Four of these hold up a robot's 8 mm deck, under the arm's pedestal and under an equipment box. One drawing must serve all four places; that makes 400 a year.

Datum: middle of the part, z = 0 at the deck's underside, x along the robot.

- Both supports have their top faces at z = -3. In the front places they begin at x = 138 and x = -130, in the rear ones at x = 130 and x = -138. They run outward, with M5 threads at x = ±150, y = ±50.
- Deck screws, M5, come down at x = ±50, y = ±50 and need threads here.
- Screw heads hang below the deck, up to 13 mm across: at (54.5, ±35), (-20.5, ±35), (5, 29) and (105, 29).
- A 60 mm cable hole in the deck has its centre 100 mm to the side.
- Cables run 40 mm below the deck.

With the arm stretched sideways, one stiffener takes up to 1,650 N, 133 mm from one support screw and 167 mm from the other.

A flat strip would sag under the pedestal, and the cables leave 40 mm of height. So this is a channel folded from 3 mm S235, 132 mm wide and 30 mm deep, open downward.

The load gives 1,650 x 167 x 133 / 300 = 122 Nm. On a section modulus of about 1,490 mm³ that is 82 MPa.

The flanges stop at x = ±127, short of both supports. Only the web runs on, as a tongue to ±165 that lies on them. With 920 N at the screw, 23 mm out, the tongue has 121 MPa, half of yield. At 132 mm the channel's edge is 34 mm from the middle of the cable hole, just clear of its 30 mm radius.

Four pressed-in M5 nuts take the deck screws, and 5.5 mm holes at the ends pass the screws into the supports. Six 15 mm holes clear the hanging heads for every position at once, which saves three more drawings.

The model, in build123d:

```python
"""Deck stiffener. Heights count from the ground: the deck's underside, z = 0 in the brief, is z = 492 here."""

import math
from dataclasses import dataclass
from build123d import *

ARM_X = 192
BODY_X, BODY_Y, BODY_BOTTOM, DECK_TOP = 360, 290, 325, 500  # half length, half width, heights
RIM_DEPTH = 52
DECK = 8
PLATE = 3
PANEL = 2
TRAY_X, TRAY_Y, FLOOR, DECK_Z = BODY_X - PANEL, BODY_Y - PANEL, BODY_BOTTOM + PLATE, DECK_TOP - DECK
BULKHEAD_LIP = 45
STIFFENER_Y = 100
STIFFENER_WIDTH = 132
STIFFENER_DEPTH = 30
TUB_X, TUB_Y, TUB_BOTTOM = 318, 140, 68
DOOR_DEPTH = 27
DECK_COLUMNS = [x - 25 * math.copysign(1, x) for x in range(-350, 351, 100)]
DECK_ROWS, STIFFENER_X = range(-250, 251, 100), (DECK_COLUMNS[4] + DECK_COLUMNS[-1]) / 2
RIM_SCREWS_X, RIM_SCREWS_Y, RIM_SCREW_Z = (-255, -55, 60, 165, 295), (-205, 205), 459
PANEL_Z = 386
PANEL_PITCH = 107
BOX_AT = (-120, 72)
BOX_SIZE = (240, 138, 140)
SCANNER_X = 272
SCANNER_Y = 226
PEDESTAL_CIRCLE = 75
AERIAL_Z = 215
BATTERY_SIZE = (440, 180, 152)
RAIL = 12
RAIL_Y = 70
RIB_X = 125
SHELF_TOP = FLOOR + 4
MONITOR_Z = 282
LOAD_MOMENT = 200
ARM_AMPS = 15
ARM_SURGE = 21
CLEARANCE = {3: 3.4, 4: 4.5, 5: 5.5, 6: 6.6, 8: 9}
ON_BASE = (Align.CENTER, Align.CENTER, Align.MIN)
FLIP = Rot(180, 0, 0)
SIDES = (-1, 1)


def seat(at, out=(0, 0, 1), across=None):
    """A place whose z points out of the work: a screw's head bears there, and its hole runs along -z."""
    return Plane(origin=at, x_dir=across or ((0, 1, 0) if out[0] else (1, 0, 0)), z_dir=out).location


def circle_seats(radius, count, z=0, start=0, down=False):
    return [Rot(0, 0, start + 360 * k / count) * Pos(radius, 0, z) * (FLIP if down else Pos()) for k in range(count)]


def corner_seats(x, y, z=0):
    return [Pos(sx * x, sy * y, z) for sx in SIDES for sy in SIDES]


def deeper(seats, depth):
    return [place * Pos(0, 0, -depth) for place in seats]


def within(frame, seats):
    return [frame * place for place in seats]


def outline(points, plane=Plane.XY):
    """A closed sketch through (u, v) or (u, v, corner radius)."""
    points = list(points)
    if sum(a[0] * b[1] - b[0] * a[1] for a, b in zip(points, points[1:] + points[:1])) < 0:
        points.reverse()
    with BuildSketch(plane) as sketch:
        Polygon(*[p[:2] for p in points], align=None)
        for u, v, radius in (p for p in points if len(p) == 3):
            fillet(sketch.vertices().sort_by_distance((u, v, 0))[0], radius)
    return sketch.sketch


def half_section(points):
    """The (radius, z) section of a turned shape."""
    return outline(points, Plane.XZ)


def folded_section(points, thickness, plane):
    """The section of folded sheet that lies to the left of its outer line; the inner bend radius is the thickness."""
    normals = [(Vector(b) - Vector(a)).normalized().rotate(Axis.Z, 90) for a, b in zip(points, points[1:])]
    outer, inner = [], []
    for k, point in enumerate(points):
        before, after = normals[max(k - 1, 0)], normals[min(k, len(normals) - 1)]
        shifted = Vector(point) + (before + after) * (thickness / (1 + before.dot(after)))
        bend = 0 < k < len(normals)
        outer.append((*point, 2 * thickness) if bend else point)
        inner.append((shifted.X, shifted.Y, thickness) if bend else (shifted.X, shifted.Y))
    return outline(outer + inner[::-1], plane)


def form_tool(points):
    with BuildPart() as tool:
        revolve(half_section(points), Axis.Z)
    return tool.part


def cut_form(seats, points):
    tool = form_tool(points)
    with Locations(*seats):
        add(tool, mode=Mode.SUBTRACT)


def drill(seats, diameter, depth, above=0):
    cut_form(seats, [(0, above), (diameter / 2, above), (diameter / 2, -depth), (0, -depth)])


CLINCH = {3: (4.2, 6.3, 1.5), 4: (5.4, 7.9, 2), 5: (6.4, 8.7, 2)}  # self-clinching nuts: hole, body, height


def clinch_holes(nuts, thickness):
    """nuts: thread -> the seats on the face that the screws come from."""
    for thread, seats in nuts.items():
        drill(seats, CLINCH[thread][0], thickness)


@dataclass(frozen=True)
class BoxedUnit:
    """A bought unit on two feet, with its sockets: name -> (plug, x, y) on top, or (plug, y, z, side) on an end"""
    sold_as: str
    size: tuple
    grams: float
    finish: str
    places: tuple
    sockets: dict

    def seats(self):
        rows = (-35, 15) if self.size[1] > 130 else (0,)
        return [Pos(sx * (self.size[0] / 2 + 7), y, 2) for sx in SIDES for y in rows]

    def mouth(self, name):
        _, a, b, *side = self.sockets[name]
        return seat((side[0] * (self.size[0] / 2 + 2), a, b), (side[0], 0, 0)) if side else Pos(a, b, self.size[2] + 2)


HALF_TURN = Rot(0, 0, 180)
UNITS = {
    "Wheel amplifier": BoxedUnit("brushless servo amplifier 48 V 15 A with CAN, BiSS-C, quick stop, two-channel safe torque off, inrush limiter and brake output",
                                 (100, 58, 26), 380, "#23408e paint", [Pos(sx * 160, sy * 96, SHELF_TOP) * (Pos() if sx > 0 else HALF_TURN) for sx in SIDES for sy in SIDES],
                                 {"power": ("XT30", -36, 0), "can in": ("JST XH 6", -14, 0), "can out": ("JST XH 6", 10, 0), "encoder": ("Micro-Fit 2x3", 36, 0),
                                  "motor": ("Mini-Fit 2x3", 0, 16, 1)}),
    "Converter 24 V": BoxedUnit("DC/DC converter 48 V to 24 V 120 W", (110, 56, 28), 400, "aluminium", [Pos(0, 97, SHELF_TOP)], {"power": ("Micro-Fit 2x2", 0, 0)}),
    "Converter 12 V": BoxedUnit("DC/DC converter 48 V to 12 V 100 W", (110, 56, 28), 400, "aluminium", [Pos(0, -97, SHELF_TOP)], {"power": ("Micro-Fit 2x2", 0, 0)}),
    "Contactor": BoxedUnit("twin safety contactor 48 V 60 A with mirror contacts, coils 24 V", (56, 60, 40), 420, "black plastic", [Pos(-165, 0, SHELF_TOP)],
                           {"main": ("XT90", 0, 14), "coil": ("Micro-Fit 2x3", 0, -14)}),
    "Inertial sensor": BoxedUnit("inertial measurement unit, USB 5 V", (44, 36, 18), 60, "orange plastic", [Pos(165, 0, SHELF_TOP)], {"usb": ("USB-A", 0, 0)}),
    "Arm controller": BoxedUnit(f"DC arm control box 48 V 600 W with safety inputs and outputs, safe load-moment limit set to {LOAD_MOMENT} N m, brake chopper, "
                                f"and on its output a slow {ARM_AMPS} A electronic fuse that passes {ARM_SURGE} A for 2 s",
                                (380, 136, 120), 4300, "aluminium", [Pos(35, 209, FLOOR)],
                                {"power": ("XT60", -52, 70, -1), "stop": ("Micro-Fit 2x4", -30, 95, -1), "lan": ("RJ45", -55, 40, 1), "arm": ("Mini-Fit 2x4", -45, 80, 1)}),
    "Computer": BoxedUnit("fanless computer 12 V 45 W with CAN", (170, 120, 42), 1400, "dark grey paint", [Pos(95, -205, FLOOR)],
                          {"power": ("Micro-Fit 2x1", -72, 30), "router": ("RJ45", -48, 30), "can": ("JST XH 3", -22, 30), "port": ("USB-A", 0, 30),
                           "imu": ("USB-A", 23, 30), "camera": ("USB-A", 46, 30), "arm": ("RJ45", 70, 30)}),
    "Router": BoxedUnit("wireless router 12 V 6 W", (96, 90, 28), 300, "grey paint", [Pos(-80, -200, FLOOR)],
                        {"power": ("Micro-Fit 2x1", -36, 22), "aerial": ("SMA", -20, 22), "rear": ("RJ45", -2, 22), "lan": ("RJ45", 17, 22), "front": ("RJ45", 36, 22)}),
    "Safety relay": BoxedUnit("programmable two-channel safety relay 24 V with CAN, and pulse-tested, delayed outputs limited to 1 A", (100, 70, 36), 320, "yellow plastic", [Pos(-215, -190, FLOOR)],
                              {"reset": ("Micro-Fit 2x1", -42, 16), "rear": ("Micro-Fit 2x4", -27, 16), "arm": ("Micro-Fit 2x4", -10, 16), "coil": ("Micro-Fit 2x3", 6, 16),
                               "power": ("Micro-Fit 2x4", 22, 16), "front": ("Micro-Fit 2x4", 39, 16),
                               "button": ("Micro-Fit 2x2", -40, -14), "monitor": ("Micro-Fit 2x2", -18, -14), "radio": ("Micro-Fit 2x2", 14, -14), "drives": ("JST XH 6", 36, -14)}),
    "Speed monitor": BoxedUnit("safe speed monitor 24 V for four sin/cos encoders, a module of the safety relay", (100, 60, 28), 220, "yellow plastic", [seat((PLATE - TUB_X, 0, MONITOR_Z), (1, 0, 0))],
                               {"rear right": ("Micro-Fit 2x3", -38, -18), "rear left": ("Micro-Fit 2x3", 38, -18), "front right": ("Micro-Fit 2x3", 18, 16, -1),
                                "front left": ("Micro-Fit 2x3", 18, 16, 1), "relay": ("Micro-Fit 2x2", -38, 14)}),
}
ENDS = (Pos(), HALF_TURN)  # the right side and the front; the left side and the rear
PANEL_FACE = seat((BODY_X, 0, PANEL_Z), (1, 0, 0))
PANEL_SEATS = within(PANEL_FACE, [Pos((k - 2.5) * PANEL_PITCH, 48 * sz, 0) for k in range(6) for sz in SIDES])
REAR_FITTINGS = {name: 58 * (k - 2.5) for k, name in enumerate(("Stop button", "Reset button", "Main switch", "Radio stop", "Service port", "Charge socket"))}  # across the rear panel
FITTING_SEATS = [Pos(sx * 22, 0, 3) for sx in SIDES]
SIDE_RIM_SEATS = [seat((x, -BODY_Y, RIM_SCREW_Z), (0, -1, 0)) for x in RIM_SCREWS_X]
END_RIM_SEATS = [seat((BODY_X, y, RIM_SCREW_Z), (1, 0, 0)) for y in RIM_SCREWS_Y]
BULKHEAD_SEATS = [seat((TRAY_X - 16, sy * TRAY_Y, z), (0, sy, 0)) for sy in SIDES for z in (343, 432)]
BEAM_SEATS = [Pos(0, sy * DECK_ROWS[-1], DECK_Z) for sy in SIDES]
NAME_PLATE_PLACE = seat((0, -TRAY_Y, DECK_TOP - RIM_DEPTH - 1), (0, -1, 0))
NAME_PLATE_SEATS = [Pos(sx * x, y, 1.5) for x, y in ((76, -8), (53, -66)) for sx in SIDES]
DOOR_FACE = seat((TUB_X + DOOR_DEPTH, 0, 0), (1, 0, 0))
DOOR_SEATS = within(DOOR_FACE, [Pos(sy * 112, 165, 0) for sy in SIDES])
BADGE_PLACE = DOOR_FACE * Pos(0, 120, 0)
BADGE_SEATS = [Pos(sx * 52, 0, 1.5) for sx in SIDES]
BATTERY_FACE, BATTERY_TABS = seat((RIB_X + 3, 0, 0), (1, 0, 0)), (110, 205)
BATTERY_SEATS = within(BATTERY_FACE, [Pos(sy * (BATTERY_SIZE[1] / 2 + 10), z, 0) for sy in SIDES for z in BATTERY_TABS])
RAIL_PLACES = [Pos(0, sy * RAIL_Y, TUB_BOTTOM + PLATE) for sy in SIDES]
RAIL_SEATS = [Pos(x, 0, RAIL - 5) for x in (-260, 0, 260)]
AERIAL_PLACE = seat((5, -TUB_Y, AERIAL_Z), (0, -1, 0))
SCANNER_PLACE = Pos(SCANNER_X, -SCANNER_Y, FLOOR)
SCANNER_SEATS = [Pos(-62, 14, 3), Pos(14, 62, 3)]
CAMERA_SEATS = [Pos(300, sy * 60, FLOOR + PANEL) for sy in SIDES]
SHELF_SEATS = corner_seats(85, 126, SHELF_TOP)
BOX_PLACE = Pos(*BOX_AT, DECK_TOP)
BOX_SEATS = [seat((sx * 50, 12 - BOX_SIZE[1] / 2, -DECK), (0, 0, -1)) for sx in SIDES]
BOX_SCREWS = [BOX_PLACE * end * place for end in ENDS for place in BOX_SEATS]
PEDESTAL_PLACE = Pos(ARM_X, 0, DECK_TOP)


def pedestal_seats(z):
    return circle_seats(PEDESTAL_CIRCLE, 6, z, down=True)


def unit_seats(z):
    """Where the units that stand at this height are screwed down."""
    return deeper([place * s for unit in UNITS.values() for place in unit.places if place.position.Z == z for s in unit.seats()], 2)


CLINCHED = {  # the nuts that are pressed into each sheet: thread -> seats on the face that the screws come from
    "Tub": {4: deeper([rail * s for rail in RAIL_PLACES for s in RAIL_SEATS], RAIL - 5) + unit_seats(MONITOR_Z), 5: deeper(DOOR_SEATS, DOOR_DEPTH)},
    "Tub right side": {4: deeper(within(AERIAL_PLACE, FITTING_SEATS), 3)},
    "Tub rib": {5: deeper(BATTERY_SEATS, 3)},
    "Tray": {4: unit_seats(FLOOR) + deeper(SHELF_SEATS, SHELF_TOP - FLOOR) + deeper(CAMERA_SEATS, PANEL) + deeper([end * SCANNER_PLACE * s for end in ENDS for s in SCANNER_SEATS], 3)
             + deeper([end * NAME_PLATE_PLACE * s for end in ENDS for s in NAME_PLATE_SEATS], 1.5),
             5: [Pos(x, sy * DECK_ROWS[-1], DECK_Z) for x in DECK_COLUMNS[:3] + DECK_COLUMNS[5:] for sy in SIDES] + deeper([end * s for end in ENDS for s in SIDE_RIM_SEATS], PANEL)},
    "Bulkhead": {4: deeper(PANEL_SEATS, PANEL) + deeper(BULKHEAD_SEATS, PLATE),
                 5: deeper(END_RIM_SEATS, PANEL) + [Pos(DECK_COLUMNS[-1], y, DECK_Z - PLATE) for y in DECK_ROWS[1:-1]]},
    "Battery door": {4: deeper(within(BADGE_PLACE, BADGE_SEATS), 1.5)},
    "Deck stiffener": {5: corner_seats(DECK_COLUMNS[-2] - STIFFENER_X, 50, DECK_Z)},
    "Cross beam": {4: deeper(BEAM_SEATS, PLATE), 5: [Pos(x, y, DECK_Z - PLATE) for x in DECK_COLUMNS[3:5] for y in DECK_ROWS]},
    "Rear panel": {4: deeper([PANEL_FACE * Pos(-y, 0, 0) * s for y in REAR_FITTINGS.values() for s in FITTING_SEATS], 3)},
    **dict.fromkeys(("Box right side", "Box left side"), {3: deeper(BOX_SEATS, DECK)}),
}

half, foot, reach = STIFFENER_WIDTH / 2, DECK_Z - STIFFENER_DEPTH, DECK_COLUMNS[-1] - STIFFENER_X
with BuildPart() as channel:
    extrude(folded_section([(half, foot), (half, DECK_Z), (-half, DECK_Z), (-half, foot)], PLATE, Plane.YZ), STIFFENER_X - BULKHEAD_LIP - 3, both=True)
    with Locations((0, 0, DECK_Z - PLATE)):
        Box(2 * reach + 30, STIFFENER_WIDTH - 5 * PLATE, PLATE, align=ON_BASE)
    clinch_holes(CLINCHED["Deck stiffener"], PLATE)
    drill(corner_seats(reach, 50, DECK_Z), CLEARANCE[5], PLATE)
    heads = [p.position for p in within(PEDESTAL_PLACE, pedestal_seats(0)) + BOX_SCREWS]
    drill([Pos(p.X - math.copysign(STIFFENER_X, p.X), p.Y - math.copysign(STIFFENER_Y, p.Y), DECK_Z) for p in heads if abs(p.Y) > STIFFENER_Y - half], 15, PLATE)

result = channel.part
```
